A short hydraulic cylinder tips a screed head. Its upper eye hangs from a cross tube, held by a pair of these parts.

Measured from the tube's front face and top face:
- The tube is steel, 80 × 80 mm with a 6 mm wall and corners rounded to 8 mm outside, and both faces are free.
- The cylinder's pin is 16 mm, 160 mm in front of the front face and 8 mm below the level of the top.
- The eye is 20 mm wide and slides sideways; the pair stand 26 mm apart.
- The cylinder hangs within about 20° of vertical. Its 35 mm barrel, wider than the gap, comes up to 40 mm from the pin.
- It pushes with 8.8 kN at peak, shared by the pair.
- Play at the pin shows in the finished floor.
- Washed daily; 240 pieces a year.

This is a cantilever loaded in its own plane, so I make it a flat plate, 9.53 mm S355, laser-cut.

With the eye in the middle each piece carries 4.4 kN. When it has slid 3 mm to one side, the nearer piece carries 5.1 kN at 160 mm, 0.82 kN m at the tube. There the plate is 93 mm high and the stress is about 60 MPa. The root is notched to fit the tube's corner: it runs 65 mm down the front and 28 mm over the top. The tube's rounded corner takes 8 mm of each, which leaves 57 and 20 mm on the flat faces, so the welds lie on two faces and don't pull on one thin wall alone.

Towards the pin the lower edge rises until it is 28 mm below the pin's centre, which keeps it clear of the barrel when the cylinder is short. The plate runs on 74 mm past the pin. The 16 mm hole is drawn as finished. The laser cuts it to 15 mm, and it is opened and reamed after welding, in line with its fellow's, to keep play out.

CAD program (CadQuery, mm):

```python
"""Pitch arm. x runs back towards the tube and z up; the tube's front face is at x = -178, its top face at z = 120."""

import cadquery as cq

T10 = 9.53
YOKE_TUBE = 80
YOKE_AT = (-138, 80)
PITCH_TOP = (-338, 112)
RAM_PIN = 16

front, top = YOKE_AT[0] - YOKE_TUBE / 2, YOKE_AT[1] + YOKE_TUBE / 2
arm = (
    cq.Workplane("XZ")
    .polyline([(front, 55), (front, top), (-150, top), (-165, 148), (-392, 148), (-412, 125), (-412, 84), (-300, 84)])
    .close()
    .pushPoints([PITCH_TOP])
    .circle(RAM_PIN / 2)
    .extrude(T10 / 2, both=True)
)

# rounded corners of the outline
for x, z, radius in [(-165, 148, 15), (-392, 148, 20), (-412, 125, 15), (-412, 84, 8)]:
    arm = arm.edges(cq.selectors.NearestToPointSelector((x, 0, z))).fillet(radius)

result = arm
```
